A camera pod nods up and down by 45° each way on top of a plastic neck. This piece carries the pod and turns with it. 40 a year.

Take the tilt axis as datum, x along it. On the right, a servo's disc has its face at x = 27 mm, with two M3 threads 7 mm either side of the axis. On the left, a 6 mm shoulder screw is the bearing. Springs on it press the piece with 135 N against a friction lining 20 mm in diameter, whose face is at x = -27. The neck between them is rounded to a 23 mm radius about the axis. The pod's floor lies 30 mm above the axis, with M4 screws at x = ±12.

The pod's weight gives about 0.33 N m at full tilt. It must not rattle, as the picture would shake.

Two bearings and a platform above them make a U, folded from one strip: 5052 aluminium, 4 mm thick and 32 wide. The inside is 54 mm across, so the legs meet the servo's disc and the lining. The platform's underside is 26 mm from the axis, and passes the neck's 23 mm radius with 3 mm to spare, though with less at the folds' inside radius.

The right leg has two 3.4 mm holes for the disc's screws. The left leg has a 6.1 mm eye, reamed after folding for a close fit on the shoulder screw; the springs take up the play along the axis. The leg's width covers the whole 20 mm lining.

The platform has two M4 threads, nearly six turns each in 4 mm, so the pod's floor is screwed on from above without nuts. The legs end 16 mm below the axis with 6 mm chamfers. The piece is anodised black.

CAD program (FreeCAD, mm):

```python
"""Pod yoke."""

import FreeCAD as App
import Part
from FreeCAD import Vector

UP = Vector(0, 0, 1)
RIGHT = Vector(1, 0, 0)
LEFT = Vector(-1, 0, 0)
CLEAR = {3: 3.4, 4: 4.5, 5: 5.5, 6: 6.6, 8: 9, 10: 11, 12: 13.5}
SHEET = 4


def grid(xs, ys):
    return [(x, y) for x in xs for y in ys]


def pair(size):
    return (size, -size)


HORN_HOLES = grid((0,), pair(7))
YOKE_IN = 27
YOKE_W = 32
YOKE_EYE = 6.1
POD_LOW = 30
YOKE_HOLES = grid(pair(12), (0,))


def bore(shape, points, out, d, depth):
    """Holes from points on a face that looks toward out."""
    return shape.cut([Part.makeCylinder(d / 2, depth, Vector(*p), -out) for p in points])


def at_height(points, z):
    return [(x, y, z) for x, y in points]


def block(half, top, r):
    """A block as wide as the yoke, from its low end to top; r rounds the two top edges along Y."""
    low = -YOKE_W / 2
    box = Part.makeBox(2 * half, YOKE_W, top - low, Vector(-half, -YOKE_W / 2, low))
    edges = [e for e in box.Edges
             if abs(e.CenterOfMass.z - top) < 1e-4 and abs(abs(e.CenterOfMass.x) - half) < 1e-4]
    return box.makeFillet(r, edges)


half = YOKE_IN + SHEET
yoke = block(half, POD_LOW, 2 * SHEET).cut(block(YOKE_IN, POD_LOW - SHEET, SHEET))
corners = [e for e in yoke.Edges
           if abs(e.CenterOfMass.z + YOKE_W / 2) < 1e-4 and abs(abs(e.CenterOfMass.y) - YOKE_W / 2) < 1e-4]
yoke = yoke.makeChamfer(6, corners)
yoke = bore(yoke, [(half, y, 0) for _, y in HORN_HOLES], RIGHT, CLEAR[3], SHEET)
yoke = bore(yoke, [(-half, 0, 0)], LEFT, YOKE_EYE, SHEET)
yoke = bore(yoke, at_height(YOKE_HOLES, POD_LOW), UP, 4, SHEET)

result = yoke
Part.show(result)
```
